A drone's battery slides into its tail on a flat tray. This piece is the pack's floor. Datum: y from the pack's nose end, z up from the tray, x from the middle, in mm.

- Case above: 33.6 wide, 105 long, walls 1 thick, rim at z 1.0; the joint must stay shut for good. A partition in the case, at y 84.5 to 85.4, is welded to the floor too. The middle of the nose wall is open for a socket, 14.8 wide.
- Tray rails: 34.1 apart. The nose must find its way over the tray's edge.
- Two cells, 84 g, lie on the floor from y 9.8 to 83.8.
- Latch at y 97.6: a sleeve, bore 5.2, slides down 2.2 from its rest, where its foot is at z 7.3. Its spring, Ø4.6, needs a seat at z 16.5. The thumb may press it hard against its stop.
- The tail ends at y 96; behind it, fingers below and a thumb above pull the pack out.
- 60,000 a year.

The floor is a 1 mm plate of PC-ABS, moulded so that it can be welded to a case of the same plastic by ultrasound. Four short ribs stand 1 mm above the joint, just inside the case's walls, and locate it sideways for welding. Lengthwise they leave 0.8 mm at the nose, so the welding nest must hold the ends of both parts flush.

A flat joint would spread the ultrasound over the full 1 mm of the case's walls and weld poorly. So a pointed ridge, 0.3 mm high and 0.6 mm wide, stands on the plate under the middle of the case's walls and partition. Its tip is only 0.04 mm wide, so it melts first and flows out across the joint. It stops 0.6 mm short of the socket's opening on each side.

The latch shapes the rear. A cross of two 1 mm blades rises at y 97.6. Its slim upper part, 5 mm across, guides the sleeve and carries the spring at z 16.5. Lower down the cross widens to about 8.6 mm and ends at z 5.1. The sleeve's foot lands there after 2.2 mm, so a hard thumb presses on the cross and not on the spring.

Under the plate, from y 102 to 104, a ridge 1.4 mm deep gives the fingers a hold. It lies behind the tail, so it never meets the tray. The nose edge is bevelled at 45° to climb onto the tray.

CAD program (CadQuery, mm):

```python
"""Battery base, drawn where it lies in the drone: the pack's nose end is at y = 10 and the tray's face at z = 31.7."""

import math
import cadquery as cq

RIB = 1.0
CORE_DRAFT = 0.6
TAIL_X = 25.6
RETURN_L = 7.8
BULKHEAD_Y = 10
PACK_X = 16.8
PACK_Z0 = 31.7
PACK_END_Y = 115
PACK_WALL = 1
PACK_LEAD_IN = 0.7
LATCH_Y, LATCH_BORE, LATCH_FOOT_Z, LATCH_TRAVEL = 107.6, 5.2, 39, 2.2
THUMB_Z = 57.6
LATCH_T = 1.6
GRIP_H = 1.4
HOOK_Y = (96.1, 99.7)
LATCH_SEAT_Z = THUMB_Z - LATCH_T
PARTITION_Y = 94.3
PLUG_W = 14  # the socket; the case's opening leaves 0.4 free on each side of it
RIDGE_W, RIDGE_H, RIDGE_LEAN = 0.6, 0.3, 43  # the lean leaves a tip 0.04 wide


def tan(angle):
    return math.tan(math.radians(angle))


def whole(half):
    """An outline from its port half, listed from nose to tail."""
    return [*half, *[(-x, y) for x, y in reversed(half)]]


def weld_ridge(z):
    """The ridge that melts into the case's rim in ultrasonic welding, drawn as moulded, from the joint's height z up. It follows the
    middle of the case's walls, in short straight runs round the corners, and of the partition."""
    mid, half, middle_y = PACK_WALL / 2, RIDGE_W / 2, PARTITION_Y + 0.65
    tip = half - RIDGE_H * tan(RIDGE_LEAN)
    line = [(PACK_X - r + (r - mid) * math.cos(math.radians(turn)), y + (r - mid) * math.sin(math.radians(turn)))
            for r, y, start in ((1.5, BULKHEAD_Y + 1.5, -90), (4, PACK_END_Y - 4, 0)) for turn in range(start, start + 91, 30)]
    # The loop stays open at the socket
    points = [cq.Vector(x, y, z) for x, y in whole([(PLUG_W / 2 + 1, BULKHEAD_Y + mid), *line])]
    up = cq.Vector(0, 0, RIDGE_H)
    normals = [(b - a).normalized().cross(cq.Vector(0, 0, 1)) for a, b in zip(points, points[1:])]
    # Each section lies in the mitre between two runs
    sections = []
    for p, m, n in zip(points, [normals[0], *normals], [*normals, normals[-1]]):
        out = (m + n) * (1 / (1 + m.dot(n)))
        sections.append([p - out * half, p + out * half, p + out * tip + up, p - out * tip + up])
    outlines = [sections[0], sections[-1]]
    for a, b in zip(sections, sections[1:]):
        outlines += [[a[i - 1], a[i], b[i], b[i - 1]] for i in range(4)]
    faces = [cq.Face.makeFromWires(cq.Wire.makePolygon(outline, close=True)) for outline in outlines]
    loop = cq.Solid.makeSolid(cq.Shell.makeShell(faces))
    partition = (
        cq.Workplane("XY", origin=(0, middle_y, z))
        .rect(2 * (PACK_X - mid), RIDGE_W)
        .extrude(RIDGE_H, taper=RIDGE_LEAN)
    )
    return cq.Workplane(obj=loop).union(partition)


rim, x = PACK_Z0 + PACK_WALL, PACK_X - PACK_WALL - 0.12
middle = (BULKHEAD_Y + PACK_END_Y) / 2

base = (
    cq.Workplane("XY", origin=(0, middle, PACK_Z0))
    .rect(2 * PACK_X, PACK_END_Y - BULKHEAD_Y)
    .extrude(PACK_WALL, taper=CORE_DRAFT)
)
for radius, side in ((1.5, -1), (4, 1)):
    base = (
        base.edges()
        .filter(lambda e: e.BoundingBox().zlen > PACK_WALL / 2 and (e.Center().y - middle) * side > 0)
        .fillet(radius)
    )

y, z = BULKHEAD_Y + PACK_LEAD_IN, PACK_Z0
base = base.cut(
    cq.Workplane("YZ").polyline([(y, z), (y - 2, z + 2), (y - 2, z)]).close().extrude(TAIL_X, both=True)
)

grip = (
    cq.Workplane("XY", origin=(0, PACK_END_Y - 2, PACK_Z0))
    .rect(2 * (PACK_X - 4), 2)
    .extrude(-GRIP_H, taper=10)
    .edges()
    .filter(lambda e: e.BoundingBox().zlen > GRIP_H / 2)
    .fillet(0.5)
)
base = base.union(grip)

for y0, y1 in ((BULKHEAD_Y + 1.8, BULKHEAD_Y + 6), (HOOK_Y[1], LATCH_Y)):
    base = base.union(
        cq.Workplane("XY", origin=(0, (y0 + y1) / 2, rim - 0.5))
        .pushPoints([(x - RIB / 2, 0), (RIB / 2 - x, 0)])
        .rect(RIB, y1 - y0)
        .extrude(1.5, taper=CORE_DRAFT)
    )

base = base.union(weld_ridge(rim))

# The cross on which the latch slides and its spring stands; its foot is the latch's stop
flare = (LATCH_SEAT_Z - RETURN_L - rim) * tan(CORE_DRAFT)
for reach, top in ((LATCH_BORE / 2 - 0.1, LATCH_SEAT_Z - RETURN_L), (LATCH_BORE / 2 + 1.6, LATCH_FOOT_Z - LATCH_TRAVEL)):
    length, width = 2 * (reach + flare), RIB + 2 * flare
    for size in ((length, width), (width, length)):
        base = base.union(
            cq.Workplane("XY", origin=(0, LATCH_Y, rim)).rect(*size).extrude(top - rim, taper=CORE_DRAFT)
        )

result = base
```
